Closes the rear of a PCIe accelerator card and clamps its board. Axes: x from the bracket, y above the finger edge, z = 0 at the board's back, in mm.

- Nothing may stand further back than 2.67, screw heads included (M2.5, heads 4.7 wide and 1.4 high).
- It must bear at z = 0 on ten points: y 22, x 15, 133, 188, 250; y 103.8, x 8, 65.75, 122.25, 188, 244; and (258.5, 84).
- Clamp screws behind the processor reach back to 1.67.
- An insulating film, 0.25 thick with windows for those screws, is stuck to the plate's inner face.
- The frame's rim leaves an opening from x 1.8 to 265.2 and y 16.5 to 109.3. The rim is missing at the power socket, y 88.8 to 108.8, out to x 267.
- Removable covers, 44 wide, fill the top edge at x 37.5, 94 and 150.5, down to y 102.5.
- A finger notch enters the card's lower edge, y 14.65, at x 150; it is 21 wide there and 3.2 deep, with 45° flanks.
- 200,000 a year; server interior.

The plate must lie far enough back to clear the clamp screws, yet reach z = 0 at ten points and sink the screw heads. Dimples do all three in one sheet.

It is 0.7 DC01 steel, from a progressive die and painted. The soft grade takes 1.9 deep dimples with 45° flanks, but not in one hit: the flanks alone would stretch by 41%, and DC01 is good for about 28%. So the die first raises a round dome, which spreads the stretch over the whole dimple at about 18%, and then sets the flat floor. The sheet's outer face is at 2.6 and its inner face at 1.9, which clears the clamp screws by 0.23. Only 0.07 is left to the limit for paint and forming, so the paint is a wet coat of about 0.03; powder, at 0.06 or more, would use it up. Even so, the plate as drawn can pass the limit: the sheet may be 0.04 too thick, which takes the rest, and nothing is left for the dimples' depth, good to about 0.05, or for bow. The sheet must become 0.5, with the dimples still 1.9 deep. Its outer face then lies at 2.4, or 2.52 with paint and both tolerances, which leaves 0.15 for bow, and the gap at the clamp screws stays. Heads sit on 5 mm dimple floors and end 0.5 below the outer face. The floors are masked from paint, so the screws ground the plate.

The outline stays 2.1 inside the card's edge, about 0.3 from the rim. Three bays, 44.4 wide, clear the covers by 0.2 a side and leave 12.1 between them, enough for an 8.8 dimple. A tongue runs out to x 267 behind the socket. Cut edges are broken by 0.2.

The part in FreeCAD (millimetres):

```python
"""Backplate. Z runs forward from the board's back, so the plate lies at negative z."""

from math import radians, tan
import FreeCAD as App
import Part
from FreeCAD import Vector

LENGTH, TOP, HEIGHT = 267, 111.15, 96.5
BOTTOM, MID = TOP - HEIGHT, TOP - HEIGHT / 2
BACK = -2.6
NOTCH_X, NOTCH_W, NOTCH_H = 150, 21, 3.2  # finger room at the slot's latch, flanks at 45 degrees
ROW_LOW, ROW_HIGH = MID - 40.9, MID + 40.9
SHROUD_SCREWS = [(x, row) for row, xs in ((ROW_LOW, (15, 188, 250)), (ROW_HIGH, (8, 188, 244))) for x in xs]
SOCKET_SCREW = (258.5, 84)
M25_CLEAR = 2.9
COVER_PITCH = 56.5
COVER_XS = [37.5 + k * COVER_PITCH for k in range(3)]
TAB_W, TAB_SLOT, TAB_ROOT = 38, 3, 102  # the board's bridge tabs, under the covers: width, slot on each side, y of the root
PLATE_SCREWS = [(133, ROW_LOW), *[(x + COVER_PITCH / 2, ROW_HIGH) for x in COVER_XS[:2]]]
CASE_SCREWS = [*PLATE_SCREWS, SOCKET_SCREW]
SOCKET_Y = 98.8
SOCKET_W = 18.9
PLATE_T, PLATE_INSET, DIMPLE_D = 0.7, 2.1, 5
DIMPLE_H = -BACK - PLATE_T
EDGE_BREAK = 0.2  # brushed


def oblong(x0, x1, y0, y1, radius):
    return [(x0, y0, radius), (x1, y0, radius), (x1, y1, radius), (x0, y1, radius)]


def notched_edge(inset, radius=1):
    """The latch notch, from left to right, in an edge that lies inset above the card's lower side."""
    y, half = BOTTOM + inset, NOTCH_W / 2 + inset * tan(radians(22.5))
    return [(NOTCH_X + side * (half - rise), y + rise, radius) for side, rise in ((-1, 0), (-1, NOTCH_H), (1, NOTCH_H), (1, 0))]


def top_edge(inset, gaps, radius):
    """The top edge from right to left, with gaps (from x, to x) down to the root of the bridge tabs."""
    return [c for x0, x1 in sorted(gaps, reverse=True) for c in ((x1, TOP - inset, radius), (x1, TAB_ROOT, 1), (x0, TAB_ROOT, 1), (x0, TOP - inset, radius))]


def backplate_corners(inset=PLATE_INSET):
    first, second, third, fourth = oblong(inset, LENGTH - inset, BOTTOM + inset, TOP - inset, 1.5)
    bays = [(x - TAB_W / 2 - TAB_SLOT - 0.2, x + TAB_W / 2 + TAB_SLOT + 0.2) for x in COVER_XS]
    low, high = SOCKET_Y - SOCKET_W / 2, SOCKET_Y + SOCKET_W / 2
    tongue = [(LENGTH - inset, low, 0.5), (LENGTH, low, 0.5), (LENGTH, high, 0.5), (LENGTH - 4, high, 0.5), (LENGTH - 5, TOP - inset, 0.5)]
    return [first, *notched_edge(inset), second, *tongue, *top_edge(inset, bays, 1), fourth]


def dimples(z):
    """A cone at every screw, standing on height z."""
    return [Part.makeCone(DIMPLE_D / 2 + DIMPLE_H, DIMPLE_D / 2, DIMPLE_H, Vector(x, y, z)) for x, y in SHROUD_SCREWS + CASE_SCREWS]


corners = backplate_corners()
points = [Vector(x, y, BACK) for x, y, _ in corners]
plate = Part.Face(Part.makePolygon(points + points[:1])).extrude(Vector(0, 0, PLATE_T))
middle = BACK + PLATE_T / 2
for radius in (1.5, 1, 0.5):
    spots = [Vector(x, y, middle) for x, y, r in corners if r == radius]
    plate = plate.makeFillet(radius, [e for e in plate.Edges if any(e.CenterOfMass.distanceToPoint(spot) < 0.001 for spot in spots)])
plate = plate.makeChamfer(EDGE_BREAK, [e for e in plate.Edges if abs(e.CenterOfMass.z - middle) > 0.1])

plate = plate.fuse(dimples(BACK + PLATE_T)).cut(dimples(BACK))
holes = [Part.makeCylinder(M25_CLEAR / 2, PLATE_T, Vector(x, y, -PLATE_T)) for x, y in SHROUD_SCREWS + CASE_SCREWS]

result = plate.cut(holes).removeSplitter()
Part.show(result)
```
